- Closes the lower end of a cable duct on the outside of a breaker's box, and holds the control socket, which points down.
- Datums: the box's end wall and the duct's middle.
- Duct: 1.5 mm stainless sheet, 36 mm deep from the wall and 46 mm wide outside; 34.5 x 43 mm inside, with 1.5 mm inner bends.
- Socket: body Ø23, reaching 14 mm up into the duct; flange 30 (outward) x 44 x 3 mm, seated from below; four M3 x 8 screws at 18 x 34 mm.
- The plug's locking ring is Ø35 and must turn clear of the wall. The flange may not stand out beyond the duct.
- Loads: plugging and unplugging by hand.
- Outdoors for life, IP54.
- Make 600 a year.

The socket's screws decide the thickness. In the duct's own 1.5 mm sheet an M3 thread would have three turns. A 5 mm plate gives ten, and uses all of the 5 mm that an M3 x 8 screw has left beyond a 3 mm flange.

The socket's axis is 21 mm from the wall. The plug's ring needs at least 17.5 mm, so 3.5 mm stay free; any farther out, the 30 mm flange would pass the duct's outer face. The hole is Ø23.5, which leaves 0.25 mm round the body and 6 mm of metal to each thread.

The plate is cut from stainless 304 to fill the duct's inside, 34.5 x 43 mm, and is welded to duct and wall. The seam with the duct is ground flush underneath, for the socket's flange lies over it on three sides and must seat flat to keep water out. Its two outer corners have a 3 mm radius, so they pass the duct's inner bends. It is pickled and passivated after welding.

The model, in build123d:

```python
"""Duct floor."""

from math import dist
from build123d import *

DUCT_W = 46
DUCT_OUT = 36
DUCT_T = 1.5
DUCT_FLOOR_T = 5
SOCKET_D = 23
SOCKET_SCREWS = [(x, y) for x in (-9, 9) for y in (-17, 17)]
SOCKET_OUT = 21
CUT = Mode.SUBTRACT


def outline(points, plane=Plane.XY):
    """A polygon; a third number rounds that corner."""
    with BuildSketch(plane) as sketch:
        Polygon(*[p[:2] for p in points], align=None)
        for radius in sorted({p[2] for p in points if any(p[2:])}):
            corners = [p[:2] for p in points if p[2:] == (radius,)]
            fillet([v for v in sketch.vertices() if any(dist(c, (v.X, v.Y)) < 1e-5 for c in corners)], radius)
    return sketch.sketch


def round_bar(diameter, start, end, at=((0, 0),), plane=Plane.XY, mode=Mode.ADD):
    with BuildSketch(plane.offset(start)) as sketch:
        with Locations(*at):
            Circle(diameter / 2)
    extrude(sketch.sketch, end - start, mode=mode)


def holes(diameter, at=((0, 0),), start=-1000, end=1000, plane=Plane.XY):
    round_bar(diameter, start, end, at, plane, CUT)


def duct_section(inset=0, radius=0):
    """The outer face of the box's end wall is x = 0, and the duct's middle is y = 0."""
    out, half = DUCT_OUT - inset, DUCT_W / 2 - inset
    return [(0, -half), (out, -half, radius), (out, half, radius), (0, half)]


with BuildPart() as piece:
    extrude(outline(duct_section(DUCT_T, 2 * DUCT_T)), DUCT_FLOOR_T)
    holes(SOCKET_D + 0.5, [(SOCKET_OUT, 0)])
    holes(3, [(SOCKET_OUT + x, y) for x, y in SOCKET_SCREWS])

result = piece.part
```
